Positions run rearward from the mounting face, z = 0.
- Job: holds the output bearings, gears and oil of a servo gearhead, and bolts it to a machine frame.
- Frame: 60 mm pilot bore, 19 mm deep; 70 mm square face; four M5 screws on the diagonals, on circles from 68 to 75 mm, heads (8.5 mm) on the gearhead's side.
- Two taper bearing cups, 47 mm outside, 11.5 wide, backs at z = 6 and z = 10, facing each other.
- Shaft seal 52 × 7 from z = -18.5.
- Steel ring gear, 53 mm outside, z = 33 to 50, reaction 51 N·m.
- Rear cover at z = 61.5: 54 mm register, four M3 and four M4 alternating on a 61.5 mm circle.
- Shaft load 3200 N radial at z = -34, or 4400 N axial.
- Splashed outside, oil inside, 50 K warm-up. 3,000 a year.

The cups must stay tight when warm. In aluminium a 47 mm seat would open by 47 × 11e-6 × 50 = 0.026 mm, nearly all of a 0.03 mm press fit, so the housing is 42CrMo4. It is forged near to shape, then turned from both ends.

A 4 mm wide shoulder of 42 mm bore stands between the cups and takes thrust from either side. Each cup enters from its own end, and the ring gear follows from the rear.

The flange is 7 mm thick with four radial slots that cover both screw circles. Behind it the neck is undercut to 56 mm. On the 68 mm circle a screw head reaches in to radius 29.75, so it clears the undercut's 1.5 mm corner and sits flat.

Ahead of the rear screw holes, the thinnest wall around the ring gear is 3.8 mm, at its run-out groove. The rear threads are blind, so no oil leaks along the screws. Phosphate alone does not protect the outside: it is porous, and the steel would rust under splashes. Before use the outside must be painted over the phosphate, with the pilot, the flange's front face, the seats of the four M5 heads and the rear face kept bare. Steel still bare beside the heads is painted once they are tight.

The model, in FreeCAD:

```python
"""Gear housing."""

import math
import FreeCAD as App
import Part
from FreeCAD import Vector

PITCH = {3: 0.5, 4: 0.7, 5: 0.8, 6: 1.0, 10: 1.5}
EDGE = 0.3
PRESS = 0.03
RELIEF_W, RELIEF = 1.5, 0.4  # wheel run-out at ground shoulders: width, and depth on the diameter
HOUSING_L = 61.5
GEAR_MID = 41.5
RING_GEAR_D = 53
RING_GEAR_W = 17
TEETH_FROM, TEETH_TO = GEAR_MID - RING_GEAR_W / 2, GEAR_MID + RING_GEAR_W / 2
TAPER_BEARING, CUP_W = (25, 47, 15), 11.5  # 32005 X
OUTPUT_SEAL = (35, 52, 7)
FLANGE, FLANGE_T, FLANGE_CORNER_D = 70, 7, 92
SLOT_W, SLOT_CIRCLES = 5.5, (68, 75)
PILOT_D, PILOT_L = 60, 19
PILOT_GROUND = PILOT_D - 0.025  # 60 g7
NECK_D, NECK_TO, WAIST_D, WAIST_TO, SWELL_D, SWELL_FROM, BARREL_D, BARREL_FROM = 58, 12, 57, 27.5, 61, 30, 70, 43
UNDERCUT_D, UNDERCUT_TO = 56, FLANGE_T + 2.3  # M5 heads seat flat from the smallest circle on
NUT_L, CUP_SPACING, CUP_SHOULDER_D = 10, 4, 42
SEAL_FROM = -PILOT_L + 0.5
SEAL_SEAT = SEAL_FROM + OUTPUT_SEAL[2]
FRONT_CUP = -PILOT_L + NUT_L + TAPER_BEARING[2]
REAR_CUP = FRONT_CUP + CUP_SPACING
CUP_SEAT_D, CUP_WAY_D = TAPER_BEARING[1] - PRESS, TAPER_BEARING[1] + 0.6
REGISTER_D = 54
BOLT_CIRCLE = 61.5
RING_SCREWS, ADAPTER_SCREWS = (0, 90, 180, 270), (45, 135, 225, 315)
HOUSING_TAP_DEPTH = 9.5
HOUSING_NOSE = [(PILOT_D - 3, -PILOT_L), (PILOT_GROUND, -PILOT_L + 1.5, 1.5), (PILOT_GROUND, 0), (FLANGE_CORNER_D - 2 * EDGE, 0), (FLANGE_CORNER_D, EDGE)]
HOUSING_NECK = [(UNDERCUT_D, FLANGE_T, 1.5), (UNDERCUT_D, UNDERCUT_TO, 1.5), (NECK_D, UNDERCUT_TO + 1), (NECK_D, NECK_TO), (WAIST_D, NECK_TO + 1, 1.5)]
HOUSING_SWELL = [(WAIST_D, WAIST_TO, 1.5), (SWELL_D, SWELL_FROM), (SWELL_D, BARREL_FROM, 1.5), (BARREL_D - 3, BARREL_FROM)]
HOUSING_WAIST = [(FLANGE_CORNER_D, FLANGE_T)] + HOUSING_NECK + HOUSING_SWELL + [(BARREL_D, BARREL_FROM + 1.5)]
HOUSING_BACK = [(BARREL_D, HOUSING_L - EDGE), (BARREL_D - 2 * EDGE, HOUSING_L)]
HOUSING_FRONT_BORE = [(OUTPUT_SEAL[1] + 0.8, -PILOT_L), (OUTPUT_SEAL[1], -PILOT_L + 1), (OUTPUT_SEAL[1], SEAL_SEAT), (TAPER_BEARING[1] + 1, SEAL_SEAT),
                      (CUP_SEAT_D, SEAL_SEAT + 1), (CUP_SEAT_D, FRONT_CUP), (CUP_SHOULDER_D, FRONT_CUP)]
HOUSING_REAR_BORE = [(CUP_SHOULDER_D, REAR_CUP), (CUP_SEAT_D, REAR_CUP), (CUP_SEAT_D, REAR_CUP + CUP_W), (CUP_WAY_D, REAR_CUP + CUP_W + 1), (CUP_WAY_D, TEETH_FROM),
                     (RING_GEAR_D, TEETH_FROM), (RING_GEAR_D, TEETH_TO), (REGISTER_D, TEETH_TO + 1), (REGISTER_D, HOUSING_L - 1.2), (REGISTER_D + 1, HOUSING_L)]
PILOT_GROOVE = (PILOT_D - 1, -RELIEF_W, 0)
CUP_GROOVES = [(TAPER_BEARING[1] + RELIEF, FRONT_CUP - RELIEF_W, FRONT_CUP), (TAPER_BEARING[1] + RELIEF, REAR_CUP, REAR_CUP + RELIEF_W)]
RING_GEAR_GROOVE = (RING_GEAR_D + RELIEF, TEETH_FROM, TEETH_FROM + RELIEF_W)


def polar(r, angle):
    return r * math.cos(math.radians(angle)), r * math.sin(math.radians(angle))


def circle_of(d, angles):
    return [polar(d / 2, a) for a in angles]


def slope(angle):
    return math.tan(math.radians(angle))


def outline(points):
    """A face in the XZ plane through (x, z) or (x, z, corner radius)."""
    corners = [Vector(p[0], 0, p[1]) for p in points]
    edges, ends = [], []
    for i, point in enumerate(points):
        corner = corners[i]
        if len(point) == 2:
            ends.append((corner, corner))
            continue
        radius = point[2]
        back = (corners[i - 1] - corner).normalize()
        ahead = (corners[(i + 1) % len(corners)] - corner).normalize()
        half = back.getAngle(ahead) / 2
        start = corner + back * (radius / math.tan(half))
        end = corner + ahead * (radius / math.tan(half))
        middle = corner + (back + ahead).normalize() * (radius / math.sin(half) - radius)
        edges.append(Part.Arc(start, middle, end).toShape())
        ends.append((start, end))
    for i in range(len(ends)):
        edges.append(Part.LineSegment(ends[i - 1][1], ends[i][0]).toShape())
    return Part.Face(Part.Wire(Part.sortEdges(edges)[0]))


def section(outside, bore=None):
    """The half section between two contours, or between one and the axis."""
    bore = bore or [(0, z) for d, z, *_ in (outside[0], outside[-1]) if d]
    return outline([(d / 2, *rest) for d, *rest in outside + bore[::-1]])


def revolved(face):
    return face.revolve(Vector(0, 0, 0), Vector(0, 0, 1), 360)


def band(d1, d2, start, end):
    return section([(d1, start), (d1, end)], [(d2, start), (d2, end)])


def outer_groove(groove):
    return band(groove[0] + 6, *groove)


def inner_groove(groove):
    return band(groove[0] - 6, *groove)


def drilled(d, depth, thread, thread_depth):
    """A blind hole from z = 0 down, with its 140 degree point and its thread."""
    contour = [(0, -depth - d / 2 * slope(20)), (d, -depth)]
    contour += [(d, -thread_depth), (thread, -thread_depth), (thread, 0)]
    return revolved(section(contour))


def tap_drill_depth(thread, depth):
    return depth + 3 * PITCH[thread]


def tapped(thread, depth):
    return drilled(thread - PITCH[thread], tap_drill_depth(thread, depth), thread, depth)


def flange_slot():
    """A radial slot through the flange, along +x."""
    r = SLOT_W / 2
    x1, x2 = SLOT_CIRCLES[0] / 2, SLOT_CIRCLES[1] / 2
    wire = Part.Wire([
        Part.LineSegment(Vector(x1, -r, 0), Vector(x2, -r, 0)).toShape(),
        Part.Arc(Vector(x2, -r, 0), Vector(x2 + r, 0, 0), Vector(x2, r, 0)).toShape(),
        Part.LineSegment(Vector(x2, r, 0), Vector(x1, r, 0)).toShape(),
        Part.Arc(Vector(x1, r, 0), Vector(x1 - r, 0, 0), Vector(x1, -r, 0)).toShape(),
    ])
    return Part.Face(wire).extrude(Vector(0, 0, FLANGE_T))


housing = revolved(section(HOUSING_NOSE + HOUSING_WAIST + HOUSING_BACK, HOUSING_FRONT_BORE + HOUSING_REAR_BORE))
housing = housing.cut(revolved(outer_groove(PILOT_GROOVE)))
for groove in CUP_GROOVES + [RING_GEAR_GROOVE]:
    housing = housing.cut(revolved(inner_groove(groove)))

square = Part.makeBox(FLANGE, FLANGE, FLANGE_T, Vector(-FLANGE / 2, -FLANGE / 2, 0))
housing = housing.cut(Part.makeCylinder(FLANGE_CORNER_D, FLANGE_T).cut(square))
for angle in (45, 135, 225, 315):
    housing = housing.cut(flange_slot().rotated(Vector(0, 0, 0), Vector(0, 0, 1), angle))

for thread, angles in ((3, RING_SCREWS), (4, ADAPTER_SCREWS)):
    for x, y in circle_of(BOLT_CIRCLE, angles):
        housing = housing.cut(tapped(thread, HOUSING_TAP_DEPTH).translated(Vector(x, y, HOUSING_L)))

result = housing.removeSplitter()
Part.show(result)
```
